- Moving contact of one 100 A switch pole, bridging two spring jaws. 4,500 a year.
- Datum: rotor axis; positions at ON. The blade swings 32° upwards to OFF.
- Line jaw: centred at x = -53, 20 mm long. Heel jaw: centred at x = 0, 20 mm long. Both open upwards, end at z = -12.6, grip between z = -16.8 and -21.8, and press 26 N a side on a blade 3.2 mm thick.
- The heel jaw must keep its contact throughout, so that the pole breaks only at the line jaw. There the open gap must be at least 19 mm.
- Insulating carrier: 23 mm hub round the axis; 4 mm rivets at x = -28 and -17.5, z = -5.
- The blade passes a barrier slit 5.5 mm wide. Slots in steel arc plates close at x = -67.5.
- It closes by spring snap, in contact grease. It sees an arc at each opening.

One break a pole needs only one arc chamber, so the blade has a heel that never leaves its jaw. The heel is a sector of 25 mm radius round the hub, long enough to stay gripped through the 32° swing.

The arm is cranked downwards to reach the line jaw. At OFF the lower edge behind the tip comes level, just over 19 mm from the jaw, so no corner shortens the gap. The tip stays within 66 mm of the axis and clears the arc plates.

It is laser cut from 3.2 mm copper, the thickness the jaws grip, and silvered to keep contact resistance low. The narrowest section is at the outer rivet hole: (14 - 4.1) x 3.2 = 31.7 mm², or 3.2 A/mm² at 100 A.

A square edge would strike the jaws at every closing. The leading edge is therefore ground on both faces at 20°, down to a 1.6 mm land, and wedges them apart.

CAD program (build123d, mm):

```python
"""Contact blade at ON, drawn lying flat: the rotor axis is z here, and the brief's z is y."""

from math import cos, radians, sin
from build123d import *

COPPER = 3.2
BLADE_HOLE = 4.1
HUB_R = 11.5
HEEL_R = 25
BLADE_RIVETS = [(-28, -5), (-17.5, -5)]
BLADE_EDGE, BLADE_LAND, BLADE_BEVEL = [(-60, -26.5), (-48, -22.5)], 1.6, 20
CUT = Mode.SUBTRACT


def polar(r, angle):
    """A point at an angle clockwise from the sketch's up."""
    return r * sin(radians(angle)), r * cos(radians(angle))


def outline(*corners):
    """A polygon of (x, y) and rounded (x, y, radius) corners."""
    with BuildSketch() as s:
        Polygon(*[c[:2] for c in corners], align=None)
        for x, y, r in (c for c in corners if len(c) == 3):
            fillet(s.vertices().sort_by_distance((x, y, 0))[0], r)
    return s.sketch


def fan(r, start, end, rim):
    """A sector with a rounded rim all round it."""
    with BuildSketch() as s:
        with BuildLine():
            Polyline(polar(r, start), (0, 0), polar(r, end))
            RadiusArc(polar(r, start), polar(r, end), r)
        make_face()
        offset(amount=rim)
    return s.sketch


def blade_blank():
    with BuildPart() as p:
        with BuildSketch():
            add(outline((*BLADE_EDGE[0], 2), (*BLADE_EDGE[1], 3), (-32, -12.5, 4), (0, -12.5), (0, 1.5), (-34, 1.5, 6), (-62, -16.5, 3)))
            add(fan(HEEL_R - 2, 132, 245, 2))
            Circle(HUB_R + 0.1, mode=CUT)
            with Locations(*BLADE_RIVETS):
                Circle(BLADE_HOLE / 2, mode=CUT)
        extrude(amount=COPPER / 2, both=True)
    return p.part


tip, chin = map(Vector, BLADE_EDGE)
along, land, slope = (chin - tip).normalized(), Vector(0, BLADE_LAND / 2), Vector(polar(5, 90 - BLADE_BEVEL))
with BuildPart() as p:
    add(blade_blank())
    with BuildSketch(Plane((tip + chin) / 2, Vector(0, 0, 1).cross(along), along)):  # lead-in
        Polygon(land - slope, land + slope, (-slope.X, COPPER), align=None)
        mirror(about=Plane.XZ)
    extrude(amount=(chin - tip).length * 1.5, both=True, mode=CUT)

result = p.part
```
